- Job: stand between two batteries in a drone, tie the chassis below to the deck above, and carry the latch that keeps both batteries in.
- Measure from the front lower corner, back and up, in mm.
- The batteries leave a space 28 wide. Their rear ends lie 191 back.
- Chassis: M3 screws from below at 31, 101 and 169 back. Deck, 92 up: M3 from above at 39, 111 and 149. Front wall: M3 at 13 and 79 up. All three are 2 thick, and their screws are 6 long.
- Latch: pivots on an M3 screw and a 5 mm bush, 46 up, and turns 1 mm behind this part, just clear of the batteries. It needs a 2 mm stop pin 10 above the pivot and a 4 x 12 sensor 10 below, with a lead.
- In hard braking the batteries push the latch back with 55 N.
- Yearly need: 100.

This is a tie and a shear web, and the loads lie in its plane, so a flat truss suits it. It is milled from 6061 plate, 8 mm thick, which is enough for M3 threads in the edges and leaves 10 mm to each battery.

Four three-cornered windows leave an edge of 4.5 mm, a 4 mm post and two diagonals about 4 mm wide. The diagonals stop the deck from racking fore and aft over the chassis. The 6 mm screws pass 2 mm of neighbour and find 4 mm of thread, so the edge needn't be thicker.

The rear post is 10.4 mm, since the latch screw, stop pin and sensor all enter it from behind. The sensor's hole breaks into the last window, where its lead leaves. The rear face ends at 190.4 mm; with the latch 1 mm behind it, the latch clears the batteries by 0.4 mm. A recess 0.8 mm deep seats the bush.

The part in CadQuery (millimetres):

```python
"""Spine."""

import cadquery as cq

DOWEL_HOLE = 2.05
KEEL_TOP = 295
TRAY_Z = 387
BULKHEAD_REAR = -61
SPINE_HALF, SPINE_REAR, SPINE_RIM, SPINE_TAP = 4, 129.4, 4.5, 6
SPINE_FEET, SPINE_HEADS, SPINE_NOSE = (-30, 40, 108), (-22, 50, 88), (308, 374)
BATTERY_Z = 341
LATCH_STOP_R = 10
LATCH_SENSOR_D = 4
BUSH_SEAT = 0.8

# the plate's four edge faces, normals outwards, local x along the edge
BOTTOM = cq.Workplane(cq.Plane(origin=(0, 0, KEEL_TOP), xDir=(0, 1, 0), normal=(0, 0, -1)))
TOP = cq.Workplane(cq.Plane(origin=(0, 0, TRAY_Z), xDir=(0, 1, 0), normal=(0, 0, 1)))
FRONT = cq.Workplane(cq.Plane(origin=(0, BULKHEAD_REAR, 0), xDir=(0, 0, 1), normal=(0, -1, 0)))
BACK = cq.Workplane(cq.Plane(origin=(0, SPINE_REAR, 0), xDir=(0, 0, 1), normal=(0, 1, 0)))

PITCHES = {2: 0.4, 2.5: 0.45, 3: 0.5, 4: 0.7}


def holes(body, d, face, places, depth):
    """Blind holes from an edge face, at distances along it."""
    return body.copyWorkplane(face).pushPoints([(p, 0) for p in places]).hole(d, depth)


def tapped(body, d, face, places, depth):
    """Blind metric threads from an edge face, with the tap drill's run-out below them."""
    body = holes(body, d, face, places, depth)
    return holes(body, d - PITCHES[d], face, places, depth + 2 * PITCHES[d])


def make_spine():
    """Stands between the batteries, ties keel (the chassis) to tray (the deck) and carries the latch. Its front lower corner is at y = -61, z = 295; y runs back and z up."""
    low, high, front, post, rear = KEEL_TOP + SPINE_RIM, TRAY_Z - SPINE_RIM, BULKHEAD_REAR + SPINE_RIM, SPINE_FEET[1], 119
    spine = (
        cq.Workplane("YZ")
        .moveTo(BULKHEAD_REAR, KEEL_TOP)
        .rect(SPINE_REAR - BULKHEAD_REAR, TRAY_Z - KEEL_TOP, centered=False)
        .extrude(SPINE_HALF, both=True)
    )
    bays = [
        [(front, low), (post - 5, low), (front, high - 3)],
        [(front + 3, high), (post - 2, low + 3), (post - 2, high)],
        [(post + 2, low + 3), (rear - 3, high), (post + 2, high)],
        [(post + 5, low), (rear, low), (rear, high - 3)],
    ]
    for bay in bays:
        spine = spine.cut(
            cq.Workplane("YZ").polyline(bay).close().extrude(SPINE_HALF, both=True).edges("|X").fillet(5)
        )
    spine = tapped(spine, 3, BOTTOM, SPINE_FEET, SPINE_TAP)
    spine = tapped(spine, 3, TOP, SPINE_HEADS, SPINE_TAP)
    spine = tapped(spine, 3, FRONT, SPINE_NOSE, SPINE_TAP)
    spine = tapped(spine, 3, BACK, [BATTERY_Z], 6.5)
    spine = holes(spine, 5.1, BACK, [BATTERY_Z], BUSH_SEAT)
    spine = holes(spine, DOWEL_HOLE, BACK, [BATTERY_Z + LATCH_STOP_R], 5)
    spine = holes(spine, LATCH_SENSOR_D + 0.1, BACK, [BATTERY_Z - LATCH_STOP_R], SPINE_REAR - 115)
    return spine


result = make_spine()
```
